Each shaft of our slit valve enters the vacuum through a welded bellows. This part is the bellows' fixed end, and it must seal against the tube around the bellows.

Take the tube's rear end as datum, on the shaft's axis.
- Tube: bore 28 mm, outside 35.9 mm, flat end face. Vacuum inside.
- Housing: bore 36 mm, with a floor 5 mm behind the datum. The floor is open in the middle up to 28 mm across. Air behind.
- Bellows: 26 mm outside, 15 mm inside, of 0.08 mm foil. Its end lies 4 mm in front of the datum and is welded on.
- Shaft: 13.96 mm, sliding 54 mm. Air must flow along it, in and out of the bellows.

The tube is clamped down metal to metal. Air pushes the part toward the vacuum with 0.1 N/mm² x 1,018 mm² = 102 N at most. Vacuum to 1e-9 mbar, bake at 120 °C. We need 600 a year.

Two joints matter here: a weld to thin foil and a seal to the tube. I turn the part from 316L, which welds to the bellows and can be finely turned where it seals.

The rim is 35.9 mm across, so it drops into the housing with 0.05 mm a side. Its front is stepped back by 1.5 mm outside a 30 mm boss. A 2 mm O-ring lies in that step and is squeezed by 25%. The boss meets the tube between 28 and 30 mm, which sets the squeeze and carries the air's push: 102 N / 91 mm² = 1.1 MPa. Air pushes the ring inward, onto the boss.

A 26 mm neck reaches 4 mm into the tube and keeps 1 mm from its wall. A groove behind its front edge leaves a lip 0.3 mm thick and 1 mm deep, which melts along with the foil. The lip's front edge has no chamfer: even one of 0.1 mm thins the rim to 0.2 mm and leaves a gap of up to 0.1 mm under the 0.08 mm foil, just where the weld runs. So the edge is sharp, free of burrs and touches the foil right out to 26 mm. I cut the lip last, so that no chuck jaw bends it.

The 15 mm bore leaves 0.5 mm around the shaft for the air.

The model, in build123d:

```python
"""Bellows flange."""

from build123d import *

BODY_H = 60
BODY_X0 = -124
REBATE = 9
AXIS_Z = BODY_H / 2
LUG_X = -50
BONNET_T = 10
DRIVE = Pos(BODY_X0 + REBATE - BONNET_T, 0, AXIS_Z)
DISC_T = 4
BELLOWS_D, BELLOWS_BORE, BELLOWS_L = 26, 15, 96
WELD_LIP, WELD_RELIEF, WELD_ROOT = 0.3, 0.9, BELLOWS_D - 2  # a groove leaves a lip that melts with the end fold
SHOULDER_X = LUG_X - DRIVE.position.X
BELLOWS_X = SHOULDER_X - DISC_T - BELLOWS_L
TUBE_D = 36
TUBE_L = 29
SEAT_DEEP = 34
FLANGE_RELIEF_Z = TUBE_L + BELLOWS_X - WELD_LIP - WELD_RELIEF / 2
RING_BORE = 30
GROOVE_DEEP = 1.5


def stepped(*steps, c=0.3):
    """Outside (radius, z) of a turned piece from steps (diameter, from z, to z), with both ends chamfered."""
    points = [(d / 2, z) for d, z0, z1 in steps for z in (z0, z1)]
    (r0, z0), (r1, z1) = points[0], points[-1]
    return [(r0 - c, z0), (r0, z0 + c), *points[1:-1], (r1, z1 - c), (r1 - c, z1)]


BELLOWS_FLANGE = stepped((TUBE_D - 0.1, TUBE_L - SEAT_DEEP, -GROOVE_DEEP), (RING_BORE, -GROOVE_DEEP, 0), (BELLOWS_D, 0, TUBE_L + BELLOWS_X), c=0.1)
BELLOWS_FLANGE[-2:] = [(BELLOWS_D / 2, TUBE_L + BELLOWS_X)]  # the weld edge stays sharp, to touch the foil right out to its rim


def turned(outside, bore=0):
    with BuildPart() as part:
        with BuildSketch(Plane.XZ):
            Polygon((bore / 2, outside[0][1]), *outside, (bore / 2, outside[-1][1]), align=None)
        revolve(axis=Axis.Z)
    return part.part


def groove(root, z, width):
    """Turns a groove, with its middle at z, in the part being built."""
    add(turned([(root, z - width / 2), (root, z + width / 2)], root), mode=Mode.SUBTRACT)


with BuildPart() as flange:
    add(turned(BELLOWS_FLANGE, BELLOWS_BORE))
    groove(WELD_ROOT, FLANGE_RELIEF_Z, WELD_RELIEF)

result = flange.part
```
